- Covers a cooling-air window in an alternator's round frame. No finger of 12 mm may reach the parts that turn inside, yet the air should pass freely.
- Frame: outer radius 314 mm. Datum: the window's centre.
- Window: 146 mm along the shaft, 33° round it, its corners rounded to 12 mm.
- Fixing points: four M6 threads, 65 mm to the front and rear of the centre, 25° to either side. Their washers are 18 mm wide.
- The frame ends 95 mm behind the centre.
- It stands in plant rooms and open-sided shelters, and is taken off with hand tools.
- Two windows per machine, 1,000 parts a year.

Slots 10 mm wide stop a 12 mm finger and still leave most of the window open. There are 12 x 8 of them, each 19.5 mm long: 96 x 10 x 19.5 = 18,700 mm², or about 70 % of the window's 146 x 181 mm. The whole grid, 145 mm by 31.5°, lies within the window's length and arc, so the frame covers only the tips of the four corner slots.

The bars between the slots are only 2.25 mm wide. Cross bars every 22 mm keep them short.

The sheet is 1.5 mm DC01, punched flat, rolled to the frame's 314 mm radius and powder-coated. It measures 180 mm by 56°. That overlaps the window on all sides, carries the 6.6 mm screw holes outside it, and ends 5 mm before the frame does. The corners are rounded to 8 mm, so none catches a hand or a sleeve.

CAD program (CadQuery, mm):

```python
"""Inlet screen. The origin lies on the frame's axis, which is z; the window's centre is at x = 314, y = 0, z = 0."""

from math import cos, radians, sin
import cadquery as cq

CLEAR = {3: 3.2, 3.5: 3.7, 5: 5.5, 6: 6.6, 8: 9, 10: 11, 12: 13.5, 20: 21}  # ISO 273 clearance holes
SCREEN_SCREW_M = 6
BARREL_R = 314
SLOT_W, SLOT_PITCH = 10, 12.25
SCREEN_W = 180
SCREEN_T = 1.5
SCREEN_ARC = 56
SCREEN_COLUMNS, SCREEN_ROWS, SCREEN_SLOT_L, SCREEN_ROW_STEP = 12, 8, 19.5, 4
SCREEN_SLOT_ANGLES = [SCREEN_ROW_STEP * (k - (SCREEN_ROWS - 1) / 2) for k in range(SCREEN_ROWS)]
SCREEN_SCREW_PITCH, SCREEN_SCREW_ARC, SCREEN_CORNER = 130, 50, 8


def polar(r, angle):
    return r * cos(radians(angle)), r * sin(radians(angle))


def wall_plane(r, angle):
    """Tangent to a round piece: its x along the axis, its z outward."""
    return cq.Plane(origin=(*polar(r, angle), 0), xDir=(0, 0, 1), normal=(*polar(1, angle), 0))


outer_r = BARREL_R + SCREEN_T

# Rolled sheet with rounded corners
screen = (
    cq.Workplane("XZ")
    .moveTo(outer_r - SCREEN_T / 2, 0)
    .rect(SCREEN_T, SCREEN_W)
    .revolve(SCREEN_ARC, (0, 0, 0), (0, 1, 0))
    .rotate((0, 0, 0), (0, 0, 1), -SCREEN_ARC / 2)
    .edges("%LINE and (not |Z)")
    .fillet(SCREEN_CORNER)
)

# Rows of punched slots
for angle in SCREEN_SLOT_ANGLES:
    slots = (
        cq.Workplane(wall_plane(outer_r, angle))
        .rarray(SLOT_PITCH, 1, SCREEN_COLUMNS, 1)
        .rect(SLOT_W, SCREEN_SLOT_L)
        .extrude(4, both=True)
    )
    screen = screen.cut(slots)

# Screw holes
for angle in (-SCREEN_SCREW_ARC / 2, SCREEN_SCREW_ARC / 2):
    holes = (
        cq.Workplane(wall_plane(outer_r + 1, angle))
        .rarray(SCREEN_SCREW_PITCH, 1, 2, 1)
        .circle(CLEAR[SCREEN_SCREW_M] / 2)
        .extrude(-(SCREEN_T + 2))
    )
    screen = screen.cut(holes)

result = screen
```
